Design the frame that carries everything in a belt-driven slide stage, 600 a year. Datum: centreline and underside.

- Rails: two, 15 wide, 480 long, at x ±42, bottoms at z 24, eight M4 screws each at 60 pitch. The right one is the reference.
- End plates: 486 apart; M5 screws at (±59, 7) and (±64.5, 56.5), 4 mm dowels at (±42, 15). They squeeze the frame with up to 1,200 N.
- Belt tensioner, sliding lengthwise: ribs 48 wide reaching down to z 5.5, toes at z 9 out to x 29.5, hooks out to x 33 with tops at z 14. The belt makes the hooks push up with 670 N in all. Two M4 lock screws, one beside each hook, stand on the ledges and jack the hooks up as well: at 1 N m, with some 1,800 N each, as they have no heads to rub.
- Machine bed: M6 square nuts in rows 84 apart, two 6 mm pins 300 apart on the centreline.
- Sides: 5 mm slot for M4 sensor nuts, and a 10 mm wide coloured strip.
- Moving saddle: rides on guide blocks 34 wide that reach down to z 28.3, and passes over the side walls at z 69.5.

The stage is 140 wide.

Most of these interfaces run the full length, so one extruded section in 6063-T6 can give them: 138 wide, 64.5 high. The ports for the M5 screws are slit open to the inside, so the section has no closed cell and a solid die will do.

Extrusion isn't true enough for rails. The underside and both seats carry 0.5 of stock. The underside is faced first, and the seats are then cut in one setting with the piece lying on it. The right rail gets a 3 high shoulder to touch; the left has 0.5 of float so that it can align itself.

For the tensioner there is a channel 48.6 wide, with ledges at z 9 beside it. A lip over each ledge takes the hooks. It is 3 thick at its edge and 6 at its root, where the bending is greatest. With its lock screw, each hook pushes with 670 / 2 + 1,800 = 2,135 N. Even if all of that bears next to the lip's rounded edge, 3.5 out, and only the hook's 8 mm of length counts, the root sees 2,135 × 3.5 / (8 × 6² / 6) = 156 MPa; 6063-T6 yields at about 170.

The end plates close the T-slots underneath, so 15 mm entries near each end let the bed nuts in. Anodising finishes it.

The part in CadQuery (millimetres):

```python
"""Base."""

import math

import cadquery as cq

PITCH = {3: 0.5, 4: 0.7, 5: 0.8, 6: 1.0}
TAP_DRILL = {3: 2.5, 4: 3.3, 5: 4.2, 6: 5.0}
MOUTH = 0.4  # lead-in of tapped and reamed holes
STOCK = 0.5  # left on the extrusions where they are milled
DIE_R = 0.5  # usual corner of the extrusion
DOWEL_D = 4
DOWEL_DEPTH = 7
DOWEL_PRESS_D = DOWEL_D - 0.02
WIDTH, LENGTH, PLATE_T = 140, 510, 12
BASE_L = LENGTH - 2 * PLATE_T
BASE_X, BASE_H = 69, 64.5
BASE_FOOT, BASE_SHOULDER_Z, BASE_RIM_X = 2.5, 58, 63
WALL_X, BOSS_X = 64, 60.5  # inside of the side wall, and of its two bosses
FLOOR_Z, CHANNEL_X, LEDGE_Z, GUTTER_Z = 5, 24.3, 9, 11
GIB_X, GIB_Z, GIB_T = 30, 14, 3  # a lip over each ledge holds the belt tensioner's hooks down
PORTS = [(59, 7), (64.5, 56.5)]  # screw ports for the end plates
PORT_SLIT, PORT_THREAD = 2.1, 13
BASE_DOWEL_Z = 15
FOOT_SLOT_W, FOOT_SLOT_LIP, FOOT_NUT_W, FOOT_SLOT_H, FOOT_TIP_H = 6.6, 2.5, 10.4, 8, 10  # for DIN 557 M6 square nuts and their bolts' tips
NUT_ENTRY_D, NUT_ENTRY_DEPTH, NUT_ENTRY_Y = 15, 3, 231  # the nuts go in here, as the end plates shut the slots
FOOT_DOWEL_D, FOOT_DOWEL_PITCH = 6, 300
SIDE_SLOT_Z, SIDE_SLOT_W = 17, 5
SIDE_SLOT_LIP, SIDE_NUT_W, SIDE_SLOT_DEPTH, SIDE_SLOT_BEVEL = 1.8, 12, 6.3, 2  # profile slot 5, with room for M4 drop-in nuts to roll in from the front
STRIP_Z, STRIP_W = 40, 10
STRIP_T = 2.5
STRIP_LIP = 1
STRIP_FOOT_W = 13
STRIP_R = 0.4
FLUTES, FLUTE_W, FLUTE_DEPTH = (7.5, 10, 12.5), 1.2, 0.4  # fine lines on each side of the strip
RAIL_X = 42
SEAT_Z = 24
RAIL_W = 15
RAIL_PITCH = 60
RAIL_HOLES = 8
RAIL_THREAD = 8
SEAT_IN_X, SEAT_WAIST, SHOULDER_W, SHOULDER_H, FLOAT = 34, 10, 3, 3, 0.5
BLOCK_H = 28
BLOCK_TOP = SEAT_Z + BLOCK_H
SIDES = (-1, 1)
PORT_SPOTS = [(side * x, z) for x, z in PORTS for side in SIDES]
BASE_DOWEL_SPOTS = [(side * RAIL_X, BASE_DOWEL_Z) for side in SIDES]
RAIL_SPOTS = [(side * RAIL_X, (k - (RAIL_HOLES - 1) / 2) * RAIL_PITCH) for side in SIDES for k in range(RAIL_HOLES)]
FOOT_DOWEL_SPOTS = [(0, end * FOOT_DOWEL_PITCH / 2) for end in SIDES]
NUT_ENTRY_SPOTS = [(side * RAIL_X, end * NUT_ENTRY_Y) for side in SIDES for end in SIDES]


def symmetric(half):
    """An outline at the back end from its right half, given as (x, z, corner radius) from the bottom up."""
    corners = half + [(-x, z, r) for x, z, r in reversed(half)]
    outline = cq.Workplane("XZ", origin=(0, BASE_L / 2, 0))
    for k, (x, z, r) in enumerate(corners):
        corner = cq.Vector(x, z)
        back = (cq.Vector(*corners[k - 1][:2]) - corner).normalized()
        ahead = (cq.Vector(*corners[(k + 1) % len(corners)][:2]) - corner).normalized()
        half_angle = back.getAngle(ahead) / 2
        setback = r / math.tan(half_angle)
        start = corner + back * setback
        outline = outline.lineTo(start.x, start.y) if k else outline.moveTo(start.x, start.y)
        if r:
            middle = corner + (back + ahead).normalized() * (r / math.sin(half_angle) - r)
            end = corner + ahead * setback
            outline = outline.threePointArc((middle.x, middle.y), (end.x, end.y))
    return outline.close()


def reamed_hole(spots, d, depth):
    return spots.cskHole(d, d + 2 * MOUTH, 90, depth + 1)


def facing(y, way):
    """The plane across the stage at y that looks along way, with its first axis along x."""
    return cq.Workplane(cq.Plane(origin=(0, y, 0), xDir=(-way, 0, 0), normal=(0, way, 0)))


def flute(x, z):
    """Corners of a fine groove in an upright face, from the bottom up."""
    return [(x, z - FLUTE_W / 2, 0), (x - FLUTE_DEPTH, z, 0), (x, z + FLUTE_W / 2, 0)]


def extrusion():
    """The channel as extruded, with stock on its underside and rail seats."""
    r, lip_x, slot_x = DIE_R, BASE_X - SIDE_SLOT_LIP, BASE_X - SIDE_SLOT_DEPTH
    rail_side = RAIL_X + RAIL_W / 2
    foot_slot = [(FOOT_SLOT_W / 2, -STOCK), (FOOT_SLOT_W / 2, FOOT_SLOT_LIP), (FOOT_NUT_W / 2, FOOT_SLOT_LIP), (FOOT_NUT_W / 2, FOOT_SLOT_H),
                 (FOOT_SLOT_W / 2, FOOT_SLOT_H), (FOOT_SLOT_W / 2, FOOT_TIP_H)]
    side_slot = [(BASE_X, SIDE_SLOT_W / 2), (lip_x, SIDE_SLOT_W / 2), (lip_x, SIDE_NUT_W / 2), (slot_x + SIDE_SLOT_BEVEL, SIDE_NUT_W / 2), (slot_x, SIDE_NUT_W / 2 - SIDE_SLOT_BEVEL)]
    strip_groove = [(BASE_X, STRIP_W / 2), (BASE_X - STRIP_LIP, STRIP_W / 2), (BASE_X - STRIP_LIP, STRIP_FOOT_W / 2), (BASE_X - STRIP_T, STRIP_FOOT_W / 2)]
    underside = [(RAIL_X - u, z, r) for u, z in foot_slot] + [(RAIL_X + u, z, r) for u, z in reversed(foot_slot)]
    underside += [(BASE_X - BASE_FOOT - STOCK, -STOCK, r), (BASE_X, BASE_FOOT, 2)]
    outside = [
        *[(x, SIDE_SLOT_Z - v, r) for x, v in side_slot], *[(x, SIDE_SLOT_Z + v, r) for x, v in reversed(side_slot)],
        *[corner for v in reversed(FLUTES) for corner in flute(BASE_X, STRIP_Z - v)],
        *[(x, STRIP_Z - v, STRIP_R) for x, v in strip_groove], *[(x, STRIP_Z + v, STRIP_R) for x, v in reversed(strip_groove)],
        *[corner for v in FLUTES for corner in flute(BASE_X, STRIP_Z + v)],
        (BASE_X, BASE_SHOULDER_Z, 8), (BASE_RIM_X, BASE_H, 2), (BOSS_X, BASE_H, 1)]
    inside = [(BOSS_X, BLOCK_TOP, 1), (WALL_X, BLOCK_TOP - 3.5, 2), (WALL_X, SEAT_Z + 2, 2), (BOSS_X, SEAT_Z - 1.5, 2), (BOSS_X, GUTTER_Z, 0)]
    pedestal = [
        (RAIL_X + SEAT_WAIST / 2, GUTTER_Z, 2), (RAIL_X + SEAT_WAIST / 2, SEAT_Z - 7, 2), (rail_side + SHOULDER_W, SEAT_Z - 2, 1),
        (rail_side + SHOULDER_W, SEAT_Z + SHOULDER_H, r), (rail_side - STOCK, SEAT_Z + SHOULDER_H, r), (rail_side - STOCK, SEAT_Z + STOCK, r),
        (SEAT_IN_X, SEAT_Z + STOCK, r), (SEAT_IN_X, GIB_Z + 2 * GIB_T, 2), (GIB_X, GIB_Z + GIB_T, 1), (GIB_X, GIB_Z, r), (SEAT_IN_X, GIB_Z, r)]
    floor = [(SEAT_IN_X, LEDGE_Z, r), (CHANNEL_X, LEDGE_Z, r), (CHANNEL_X, FLOOR_Z, r)]
    (low_x, low_z), (high_x, high_z) = PORTS
    slit_top = GUTTER_Z + 1
    return (
        symmetric(underside + outside + inside + pedestal + floor)
        .extrude(BASE_L)
        .pushPoints(PORT_SPOTS)
        .circle(TAP_DRILL[5] / 2)
        .extrude(BASE_L, combine="cut")
        .pushPoints([(side * low_x, (low_z + slit_top) / 2) for side in SIDES])
        .rect(PORT_SLIT, slit_top - low_z)
        .extrude(BASE_L, combine="cut")
        .pushPoints([(0, high_z)])
        .rect(2 * high_x, PORT_SLIT)
        .extrude(BASE_L, combine="cut")
    )


base = extrusion()
base = base.cut(cq.Workplane("XY").box(WIDTH, LENGTH, 2 * STOCK, centered=(True, True, False)).translate((0, 0, -2 * STOCK)))  # underside
base = base.cut(  # both rail seats; only the right shoulder touches its rail
    cq.Workplane("XY")
    .box(2 * RAIL_X + RAIL_W + FLOAT, LENGTH, 2 * SHOULDER_H, centered=(True, True, False))
    .translate((-FLOAT / 2, 0, SEAT_Z))
)

seats = cq.Workplane("XY", origin=(0, 0, SEAT_Z))
base = (
    base.copyWorkplane(seats)
    .pushPoints(RAIL_SPOTS)
    .cskHole(4, 4 + 2 * MOUTH, 90, RAIL_THREAD)
    .pushPoints(RAIL_SPOTS)
    .hole(TAP_DRILL[4], RAIL_THREAD + 3 * PITCH[4])
)

below = cq.Workplane(cq.Plane(origin=(0, 0, 0), xDir=(1, 0, 0), normal=(0, 0, -1)))
base = reamed_hole(base.copyWorkplane(below).pushPoints(FOOT_DOWEL_SPOTS), FOOT_DOWEL_D, FLOOR_Z)
base = base.pushPoints(NUT_ENTRY_SPOTS).hole(NUT_ENTRY_D, NUT_ENTRY_DEPTH)

for end in SIDES:
    base = base.copyWorkplane(facing(end * BASE_L / 2, end)).pushPoints(PORT_SPOTS).hole(5, PORT_THREAD)
    base = reamed_hole(base.pushPoints(BASE_DOWEL_SPOTS), DOWEL_PRESS_D, DOWEL_DEPTH)

result = base
```
